In a skateboard's steering truck, a cast aluminium pivot, 9.5 mm thick with a hemispherical end, needs a quiet, slightly yielding bearing. It sits in a drilled socket of 16 mm diameter, 11.5 mm deep before a 118 degree point, with the centre of the pivot's ball end 7.5 mm inside the mouth. The pivot turns up to 26 degrees each way and tips up to 14 degrees about that centre. It presses with about 330 N while the rider stands and 2 kN in a landing, among dust and without lubrication. The bearing must stay in its socket when the pivot is lifted out; 100,000 are needed a year.

Dust, no grease and shock loads point to a soft solid bearing, so I cast it in polyurethane of 90 Shore A, over a ball-ended core pin.

The outside copies the drilled socket, point included, but is 16.3 mm across. The 0.3 mm of interference holds the cup when the pivot comes out. Inside, a hemisphere of 9.5 mm carries the ball end: 330 N over its 71 mm2 is 4.7 MPa.

From the ball's centre to the mouth the bore opens by 13 degrees, since a straight bore would be crushed at the lip whenever the pivot tips. That leaves 1.7 mm of wall at the mouth and 3.4 mm beside the ball's centre. Opening it further would thin the lip more, so I accept that the last of the 14 degrees squeezes it.

The part in FreeCAD (millimetres):

```python
"""Pivot cup. Cast polyurethane, a press fit in its socket"""

import FreeCAD as App
import Part
from FreeCAD import Vector
from math import radians, tan

INTERFERENCE = 0.3  # of the pivot cup in its socket, on the diameter
PIVOT_D = 9.5
PIVOT_DEPTH = 7.5
PIVOT_ROCK = 13  # degrees by which the cup opens toward its mouth, since the pivot rocks as it turns
SOCKET_D = 16
SOCKET_DEPTH = 11.5


def socket_bore(d=SOCKET_D):
    """What a 118 degree drill leaves, with its mouth at z = 0."""
    bore = Part.makeCylinder(d / 2, SOCKET_DEPTH)
    tip = Part.makeCone(d / 2, 0, d / 2 / tan(radians(59)), Vector(0, 0, SOCKET_DEPTH))
    return bore.fuse(tip)


# a cone with a hemisphere at its end
pivot_r = PIVOT_D / 2
pivot = Part.makeCone(pivot_r + PIVOT_DEPTH * tan(radians(PIVOT_ROCK)), pivot_r, PIVOT_DEPTH).fuse(
    Part.makeSphere(pivot_r, Vector(0, 0, PIVOT_DEPTH), Vector(0, 0, 1), 0, 90, 360)
)

cup = socket_bore(SOCKET_D + INTERFERENCE).cut(pivot)

result = cup
Part.show(result)
```
